- Barrel of a spring balancer that helps a robot's shoulder. Datum: where the rod's axis crosses the swivel axis.
- Swivels between two ears 382 apart, on 50 mm pins in bronze bushes of 55 outside and 25 length.
- Three nested springs, the largest 304 across, push forward on a wall 335 ahead of the datum, with up to 30 kN.
- A piston of 308 diameter squeezes them. Its rear face starts 153 behind the datum, and it travels 242 forward.
- A rod guide plugs into the front: pilot 99.95, flange face 378 ahead, six M8 on a 126 circle.
- A flat plate closes the rear with twelve M10 screws at 175 radius, in pairs 22 degrees apart. While the rod is off the robot's arm, the springs press the piston onto this plate with 15 kN.
- Hoisted into place as a loaded unit. Dusty hall, no pressure inside.
- 1,200 a year.

Barrel, front wall, swivel bosses and lifting lug make one ductile iron sand casting; a welded tube would need all of them added and trued up.

The bore tapers from 316 to 312 mm, which draws the core and still clears the piston by almost 3 mm. It stays unmachined, because the rod's guide and not the barrel leads the piston. Walls are 10 to 12 mm. The springs' 30 kN over roughly 10,000 mm² is only 3 MPa, so casting decides them, not strength.

The front wall is 20 mm thick and grows to 43 at the nose, which gives the guide a long seat. The rear flange, 386 mm across, holds the M10 threads outside the bore. While the rod is off the arm, they bear the springs' 15 kN, or 15,000 / 12 = 1,250 N a screw, which is little for an M10. A press must hold the springs before these screws come out.

The bosses are faced to 378 mm, 2 mm short of each ear. Each bush carries 15,000 / (50 x 25) = 12 MPa. A lug with a 16 mm hole takes the hoist's shackle.

The model, in build123d:

```python
"""Balancer housing. The origin is the datum; z points forward along the rod, x down, and y lies along the swivel axis."""

import functools
import math
from typing import NamedTuple
from build123d import *

STOCK = 3  # on cast faces that are machined
PRESS = 0.03
LEAD_IN = 0.8
CAST_ROOM = 2  # between a machined face and a cast one that moves past it
DRILL_POINT = 140
PITCH = {3: 0.5, 4: 0.7, 5: 0.8, 6: 1, 8: 1.25, 10: 1.5, 12: 1.75, 14: 1.5, 16: 2, 20: 1.5, 24: 3}  # M14 and M20 are fine threads
TAP_DRILL = {3: 2.5, 4: 3.3, 5: 4.2, 6: 5, 8: 6.8, 10: 8.5, 12: 10.2, 14: 12.5, 16: 14, 20: 18.5, 24: 21}
REAM_DRILL = {6: 5.9, 8: 7.8, 12: 11.8, 20: 19.5}
CLEARANCE = {3: 3.4, 4: 4.5, 5: 5.5, 6: 6.6, 8: 9, 10: 11, 12: 13.5, 16: 17.5}
HEAD = {3: 5.5, 4: 7, 5: 8.5, 6: 10, 8: 13, 10: 16, 12: 18, 16: 24}  # ISO 4762


def up(z, x=0, y=0): return Plane((x, y, z), (1, 0, 0), (0, 0, 1))


def down(z, x=0, y=0): return Plane((x, y, z), (1, 0, 0), (0, 0, -1))


def right(y, x=0, z=0): return Plane((x, y, z), (1, 0, 0), (0, -1, 0))


def left(y, x=0, z=0): return Plane((x, y, z), (1, 0, 0), (0, 1, 0))


def polar(r, angle, about=(0, 0)):
    return about[0] + r * math.cos(math.radians(angle)), about[1] + r * math.sin(math.radians(angle))


def heading(a, b):
    return math.degrees(math.atan2(b[1] - a[1], b[0] - a[0]))


def ring(d, count, first=0):
    return [polar(d / 2, first + 360 * k / count) for k in range(count)]


def flipped(spots):
    """The same spots or circles, seen from the other side."""
    return [(u, -v, *rest) for u, v, *rest in reversed(spots)]


def outline(circles):
    """The sketch inside a belt that is laid anticlockwise round circles of (u, v, radius)."""
    if len(circles) == 1:
        return Face(Wire.make_circle(circles[0][2], up(0, *circles[0][:2])))
    pairs = list(zip(circles, circles[1:] + circles[:1]))
    normals = [heading(a, b) - math.degrees(math.acos((a[2] - b[2]) / math.dist(a[:2], b[:2]))) for a, b in pairs]
    edges = []
    for (a, b), before, after in zip(pairs, normals[-1:] + normals, normals):
        sweep = (after - before) % 360 if a[2] > 0 else -((before - after) % 360)
        edges.append(Edge.make_three_point_arc(*(polar(a[2], before + sweep * f, a) for f in (0, 0.5, 1))))
        edges.append(Edge.make_line(polar(a[2], after, a), polar(b[2], after, b)))
    return Face(Wire(edges))


def moved(plane, place):
    return Plane(place.location * plane.location)


class Seat(NamedTuple):
    """A round face or bore: its floor, diameter and height, and the opening that is there before it is cut. A fit has a lead-in."""
    plane: Plane
    d: float
    high: float
    core: float = 0
    fit: bool = False
    lead: float = LEAD_IN

    def tools(self):
        r, lead = self.d / 2, self.lead * self.fit
        steps = dict.fromkeys([(0, 0), (r, 0), (r, self.high - lead), (r + lead, self.high), (0, self.high)])
        return [self.plane.location * Solid.revolve(Face(Wire.make_polygon([(r, 0, z) for r, z in steps])), 360, Axis.Z)]


class Holes(NamedTuple):
    """Holes from a plane down: drilled, tapped, reamed or flat-bottomed; mouth is the diameter of a countersink."""
    plane: Plane
    spots: list
    d: float
    depth: float
    kind: str = "drill"
    mouth: float = 0

    @property
    def drill(self):
        """Diameter and full depth of the drilled hole."""
        if self.kind == "tap":
            return TAP_DRILL[self.d], self.depth + 3.5 * PITCH[self.d]
        return (REAM_DRILL[self.d], self.depth + 2) if self.kind == "ream" else (self.d, self.depth)

    def on(self, place):
        return self._replace(plane=moved(self.plane, place))

    def tools(self):
        d, depth = self.drill
        point = 0 if self.kind == "flat" else d / 2 / math.tan(math.radians(DRILL_POINT / 2))
        sink = max(self.mouth - self.d, 0) / 2
        steps = dict.fromkeys([(0, 0), (self.d / 2 + sink, 0), (self.d / 2, sink), (self.d / 2, self.depth), (d / 2, self.depth), (d / 2, depth), (0, depth + point)])
        hole = Solid.revolve(Face(Wire.make_polygon([(r, 0, -z) for r, z in steps])), 360, Axis.Z)
        return [self.plane.location * Pos(*spot) * hole for spot in self.spots]


class Bolts(NamedTuple):
    """A set of cap screws. The plane is the joint face and looks toward the heads; sink is the counterbore's depth."""
    plane: Plane
    spots: list
    d: int
    length: int
    grip: float
    sink: float = 0

    def on(self, place):
        return self._replace(plane=moved(self.plane, place))

    @property
    def tapped(self):
        return Holes(self.plane, self.spots, self.d, math.ceil(self.length - self.grip + 1.5 * PITCH[self.d]), "tap")

    @property
    def clear(self):
        through = Holes(self.plane.offset(self.grip), self.spots, CLEARANCE[self.d], self.grip + 0.5)
        return [Holes(self.plane.offset(self.grip + self.sink), self.spots, HEAD[self.d] + 2, self.sink, "flat"), through] if self.sink else [through]

    @property
    def from_joint(self):
        """The clearance holes, drilled from the joint face."""
        return Holes(Plane(self.plane.origin, self.plane.x_dir, -self.plane.z_dir), flipped(self.spots), CLEARANCE[self.d], self.grip + 0.5)

    @property
    def places(self):
        return [self.plane.location * Pos(*spot, self.grip) for spot in self.spots]


class Ring(NamedTuple):
    """A bearing, bush or seal."""
    bore: float
    d: float
    wide: float


EAR_GAP = 382
TRUNNION_BUSH = Ring(50, 55, 25)
BARREL_D, BARREL_BORE, BARREL_REAR, BARREL_WALL, BARREL_FRONT, BARREL_NOSE, BARREL_FLANGE = 336, 316, -158, 335, 355, 378, 386
BARREL_HALF = EAR_GAP / 2 - CAST_ROOM
GUIDE_PILOT = 100
LIFT_EYE = (-182, 88)
REAR_PLATE = 9.53
REAR_BOLTS = Bolts(up(0), [polar(175, 60 * k + side * 11) for k in range(6) for side in (-1, 1)], 10, 30, REAR_PLATE)
GUIDE_BOLTS = Bolts(up(0), ring(126, 6), 8, 25, 8)
BARREL_BOSSES = (right(-BARREL_HALF), left(BARREL_HALF))
BARREL_CUTS = {
    "rear face": Seat(down(BARREL_REAR), BARREL_FLANGE + 4, STOCK, BARREL_BORE),
    "nose face": Seat(up(BARREL_NOSE), 220, STOCK, GUIDE_PILOT - 2 * STOCK),
    "guide seat": Seat(up(BARREL_WALL - 1), GUIDE_PILOT, BARREL_NOSE - BARREL_WALL + 1, GUIDE_PILOT - 2 * STOCK, True),
    "boss faces": [Seat(face, 104, STOCK, 40) for face in BARREL_BOSSES],
    "bush seats": [Seat(face.offset(-TRUNNION_BUSH.wide), TRUNNION_BUSH.d - PRESS, TRUNNION_BUSH.wide, 40, True) for face in BARREL_BOSSES],
    "plate screws": REAR_BOLTS.on(down(BARREL_REAR)).tapped,
    "guide screws": GUIDE_BOLTS.on(up(BARREL_NOSE)).tapped,
}


def block(plane, circles, high, edge=0, foot=0, mode=Mode.ADD):
    """Extrudes an outline; edge and foot round its far and its near rim."""
    with BuildPart() as feature:
        extrude(plane * outline(circles), high, dir=plane.z_dir)
        for radius, height in ((edge, high), (foot, 0)):
            if radius:
                fillet([e for e in feature.edges() if abs(plane.to_local_coords(e @ 0.5).Z - height) < 0.001], radius)
    add(feature.part, mode=mode)


def turned(plane, section, mode=Mode.ADD):
    """Revolves a half section of (r, z) or (r, z, corner radius) about the plane's axis."""
    with BuildSketch() as half:
        with BuildLine():
            Polyline([p[:2] for p in section], close=True)
        make_face()
        for r, z, *radius in section:
            if radius:
                fillet(half.vertices().sort_by_distance((r, z, 0))[0], radius[0])
    revolve(moved(Plane.XZ, plane) * half.face(), Axis(plane.origin, plane.z_dir), mode=mode)


def boss(plane, d, high, edge=2, draft=8):
    """A round cast boss whose top is the plane."""
    turned(plane, [(0, -high), (d / 2 + high * math.tan(math.radians(draft)), -high), (d / 2, 0, edge), (0, 0)])


def each(features):
    """Seats and holes one by one, whether they are given singly, in lists or by name."""
    if isinstance(features, (dict, list)):
        return [one for some in (features.values() if isinstance(features, dict) else features) for one in each(some)]
    return [features]


def machine(*features):
    add([tool for feature in each(list(features)) for tool in feature.tools()], mode=Mode.SUBTRACT)


def blend(part, radius):
    """Fillets the junction that the last feature made."""
    fillet(part.edges(Select.NEW), radius)


@functools.cache
def balancer_housing_casting():
    rear, nose, r = BARREL_REAR - STOCK, BARREL_NOSE + STOCK, BARREL_D / 2
    with BuildPart() as part:
        turned(up(0), [(0, rear), (BARREL_FLANGE / 2, rear), (BARREL_FLANGE / 2, -118, 8), (r + 2, -110, 8), (r - 2, BARREL_FRONT, 22), (112, BARREL_FRONT + 3, 6), (100, nose, 4), (0, nose)])
        for face in BARREL_BOSSES:
            boss(face.offset(STOCK), 96, 42, 3)
            blend(part, 8)
        block(right(10), [(*LIFT_EYE, 19), (-140, LIFT_EYE[1], 45)], 20, 4, 4)
        blend(part, 3)
        turned(up(0), [(0, rear), (BARREL_BORE / 2, rear), (BARREL_BORE / 2 - 2, BARREL_WALL, 3), (GUIDE_PILOT / 2 - STOCK, BARREL_WALL), (GUIDE_PILOT / 2 - STOCK, nose), (0, nose)], Mode.SUBTRACT)
        block(right(20), [(*LIFT_EYE, 8)], 40, mode=Mode.SUBTRACT)
        block(right(200), [(0, 0, 20)], 400, mode=Mode.SUBTRACT)
    return part.part


casting = balancer_housing_casting()
cuts = BARREL_CUTS

with BuildPart() as part:
    add(casting)
    machine(cuts)

result = part.part
```
